This block holds the focusing lens of a laser hardening head and joins the parts above and below it. Zero is the beam's axis at the block's top face; X points away from the robot, Z up.

- Lens: 30 mm across, 6 mm thick, focal length 300 mm, shaping the beam into a hardening spot, sealed by a 26 × 2 O-ring on top. The beam is up to 25 mm wide at the lens.
- Above: a collimator foot with 4.5 mm holes at X ±27, Y ±14 and 4 mm dowel holes at X ±27.
- Below: a window holder with 4.5 mm holes at X ±20, Y -24 and 12, and 4 mm dowel holes at X ±20.5, Y -6. Its glass has a 21 mm opening, and a 21 × 2 O-ring on the glass seals against this block's underside.
- On the +Y side, at Z -44: a water cover with a 44 × 2 O-ring and four screws on a 54 mm square. Water is at 3 bar.

Clean air must flush the space between lens and glass, through an M5 fitting. The block may be up to 94 mm high. Stray laser light heats it. Quantity: 300 a year.

Heat from stray light has to reach the water, so the block is 6061-T6, which conducts well. It is milled from solid, 64 × 64 × 80 mm, and anodised black to absorb reflections.

The lens seat is 30 mm across and 7.6 mm deep: 6 mm for the lens and 1.6 mm for the O-ring, which is squeezed from 2 mm. Below it runs a 25 mm bore. Its last 10 mm narrow to 20 mm, so stray light lands on cooled metal and not on the edge of the 21 mm opening. The narrowing starts 65 mm below the lens, where a beam drawn to a point has shrunk to 25 × (1 - 65/300) = 19.6 mm, with 0.2 mm to spare all round. But this lens spreads the light over a spot, and each millimetre of the spot's width adds up to 65/300 = 0.22 mm here, so with a spot over 1.9 mm wide a full 25 mm beam can strike the edge. Before the block is made, the spot's width must be known; for a wider one the 20 mm bore must grow to suit, and the glass, its opening and its O-ring with it. The model still has the 20 mm bore. The face left round the 20 mm bore carries the glass's O-ring.

The water room is 40 mm across and stops 7.5 mm from the beam's bore. At 3 bar the cover is pushed off with 0.3 × π/4 × 48² = 543 N, or 136 N for each M4 screw.

Purge air enters near the glass, at Z -73, and leaves through a 3 mm hole at the rear, at Z -12, just under the lens. An outlet at Z -64, only 9 mm above the inlet, would leave the 56 mm from there up to the lens unflushed. Pressed dowels at both ends keep the optics in line when the head is taken apart.

The part in OpenSCAD (millimetres):

```openscad
// Focus block, drawn in the frame of the robot's flange: the brief's zero lies at X 156, Y 0, Z -80, and the axes point the same way.

$fn = 96;
eps = 0.01;

LEAD_IN = 0.5;
PITCH = [[4, 0.7], [5, 0.8]];
TAP_DRILL = [[4, 3.3], [5, 4.2]];
RUN_OUT = 2;  // pitches of drilled hole under a thread
PRESS = -0.02;
BEAM = [156, 0];
FOCUS_TOP = -80;
FOCUS_LOW = -160;
HEAD_FRONT = 32;
GLASS_D = 25;

function grid(width, height, about = [0, 0]) =
    [for (i = [-1, 1], j = [-1, 1]) about + [i * width / 2, j * height / 2]];

FOOT_DOWELS = [for (i = [-1, 1]) BEAM + [i * 54 / 2, 0]];
WINDOW_DOWELS = [for (i = [-1, 1]) [BEAM.x + i * 41 / 2, -6]];
FOOT_SCREWS = grid(54, 28, BEAM);
JACKET_AT = [BEAM.x, -124];  // x, z
JACKET_SCREWS = grid(54, 54, JACKET_AT);
WINDOW_SCREWS = [for (u = [-20, 20], v = [-24, 12]) [BEAM.x + u, v]];

BLOCK_START = [124, -32, FOCUS_LOW];
BLOCK_END = [188, HEAD_FRONT, FOCUS_TOP];


// The tools start at z = 0 and cut downwards.

module drill(d, depth) {
    translate([0, 0, -depth]) cylinder(d = d, h = depth + eps);
}

module tap(size, depth) {
    r = size / 2;
    core = lookup(size, TAP_DRILL) / 2;
    floor_at = depth + RUN_OUT * lookup(size, PITCH);
    rotate_extrude()
        polygon([[0, eps], [r, eps], [r, -depth], [core, -depth],
                 [core, -floor_at], [0, -floor_at - core * tan(20)]]);
}

module ream(d, depth) {
    r = d / 2;
    core = round((d - 0.2) * 10) / 10 / 2;
    reamed = depth + 0.8;
    floor_at = depth + 1.5;
    rotate_extrude()
        polygon([[0, eps], [r, eps], [r, -reamed], [core, -reamed],
                 [core, -floor_at], [0, -floor_at - core * tan(20)]]);
}

module seat(d, depth) {
    r = d / 2;
    rotate_extrude()
        polygon([[0, eps], [r + LEAD_IN, eps], [r + LEAD_IN, 0],
                 [r, -LEAD_IN], [r, -depth], [0, -depth]]);
}


// Each of these puts a tool on a face of the block, at every point given.

module from_top(at) {
    for (p = at) translate([p.x, p.y, FOCUS_TOP]) children();
}

module from_below(at) {
    for (p = at) translate([p.x, p.y, FOCUS_LOW]) rotate([180, 0, 0]) children();
}

module from_front(at, level = HEAD_FRONT) {
    for (p = at) translate([p.x, level, p.y]) rotate([-90, 0, 0]) children();
}


difference() {
    translate(BLOCK_START) cube(BLOCK_END - BLOCK_START);

    // aperture
    from_top([BEAM]) drill(GLASS_D - 5, FOCUS_TOP - FOCUS_LOW + eps);
    // beam
    from_top([BEAM]) drill(25, FOCUS_TOP - FOCUS_LOW - 10);
    // dowels
    from_top(FOOT_DOWELS) ream(4 + PRESS, 5);
    // lens seat
    from_top([BEAM]) seat(30, 7.6);
    // foot
    from_top(FOOT_SCREWS) tap(4, 10);
    // window
    from_below(WINDOW_SCREWS) tap(4, 10);
    // window dowels
    from_below(WINDOW_DOWELS) ream(4 + PRESS, 5);
    // ring seat
    from_front([JACKET_AT]) drill(48, 1.6);
    // water room
    from_front([JACKET_AT], HEAD_FRONT - 1.6) drill(40, HEAD_FRONT - 1.6 - 20);
    // jacket
    from_front(JACKET_SCREWS) tap(4, 8);
    // purge
    translate([BLOCK_END.x, 3, -153]) rotate([0, 90, 0]) tap(5, 22);
    // purge outlet, just under the lens, so that the air sweeps the whole bore
    translate([BLOCK_START.x, 0, FOCUS_TOP - 12]) rotate([0, -90, 0]) drill(3, 22);
}
```
